A hollow hub in a robot's wrist turns in one thin bearing. This part keeps the bearing on the hub. Datum: the bearing's rear face, z away from it, in mm.

- The hub carries an external M78 × 1 thread, full from z 0.5 to 5.4, between a relief groove and its chamfered end.
- Bearing 80 × 96 × 8. Clamp its inner ring only, which is 85 across at that face.
- A fixed bore of 91 surrounds the space, and a fixed wall stands at z 7. This part turns with the hub and must touch neither.
- In an emergency stop the joint pulls on it with up to 6 kN.
- It must not work loose when the axis reverses, yet come off for a new bearing with the hub's thread unharmed.
- It is tightened before the surrounding housing goes on.
- Greased; one per robot, 300 robots a year.

Room is the tight point: 7 mm of length, and 6.5 mm between thread and bore. The ring is 6 mm wide and 89 mm in diameter, which leaves 1 mm at its end and 1 mm all round. There is no space for a lock nut or a tab washer.

Three M3 radial threads, 120° apart, therefore take brass-tipped set screws. The brass grips the hub's thread without marking it, so the nut still comes off. The wall of 5.5 mm just hides a 5 mm screw.

Four blind 2.5 mm holes in the rim take a pin spanner, as flats would cut into the thin wall. The clamping face is bevelled down to 85 mm, so it stays off the outer ring.

Nearly five full turns of this large thread carry 6 kN at a few MPa. Plain C45, turned and threaded from hollow bar, needs no hardening.

CAD program (FreeCAD, mm):

```python
"""Roll nut."""

import math
import FreeCAD as App
import Part
from FreeCAD import Vector


def tan(degrees):
    return math.tan(math.radians(degrees))


JIG_POINT = 118


def around(shape, angles):
    """Copies of a shape, turned about z."""
    return [shape.rotated(Vector(0, 0, 0), Vector(0, 0, 1), angle) for angle in angles]


def upright(profile):
    """The sketch of a section (r, z), to be revolved about z."""
    points = [Vector(r, 0, z) for r, z in profile]
    return Part.Face(Part.makePolygon(points + points[:1]))


OUTER_BEARING = (80, 96)
SHOULDER_STEP = 5  # a shoulder stands this much over a bearing's bore, or under its outside
NUT_THREAD = 78
NUT = 89
NUT_WIDTH = 6
NUT_LEAD = 0.2  # lead-in chamfer
NUT_LOCK_ANGLES = (0, 120, 240)  # three set screws lock it, their brass tips on the hub's thread
SET_SCREW_BRASS_D = 3
RADIAL_ANGLES = (45, 135, 225, 315)
PIN_HOLE_D, PIN_HOLE_DEPTH = 2.5, 2.5  # for a pin spanner
CLEAR = 1  # the cutters start this far outside the nut


def nut_profile(bore=NUT_THREAD):
    return [
        ((OUTER_BEARING[0] + SHOULDER_STEP) / 2, 0),
        (NUT / 2, 0.6),
        (NUT / 2, NUT_WIDTH - NUT_LEAD),
        (NUT / 2 - NUT_LEAD, NUT_WIDTH),
        (bore / 2 + NUT_LEAD, NUT_WIDTH),
        (bore / 2, NUT_WIDTH - NUT_LEAD),
        (bore / 2, NUT_LEAD),
        (bore / 2 + NUT_LEAD, 0),
    ]


nut = upright(nut_profile()).revolve(Vector(0, 0, 0), Vector(0, 0, 1), 360)

inward = Vector(-1, 0, 0)
start = Vector(NUT / 2 + CLEAR, 0, NUT_WIDTH / 2)

# blind holes with a drill point
pin_r = PIN_HOLE_D / 2
pin_hole = Part.makeCylinder(pin_r, PIN_HOLE_DEPTH + CLEAR, start, inward)
pin_point = Part.makeCone(
    pin_r, 0, pin_r / tan(JIG_POINT / 2),
    Vector(NUT / 2 - PIN_HOLE_DEPTH, 0, NUT_WIDTH / 2), inward,
)
pin_hole = pin_hole.fuse(pin_point)

# threaded holes, through to the bore
lock_depth = (NUT - NUT_THREAD) / 2 + 0.5
lock_hole = Part.makeCylinder(SET_SCREW_BRASS_D / 2, lock_depth + CLEAR, start, inward)

result = nut.cut(around(pin_hole, RADIAL_ANGLES) + around(lock_hole, NUT_LOCK_ANGLES))
Part.show(result)
```
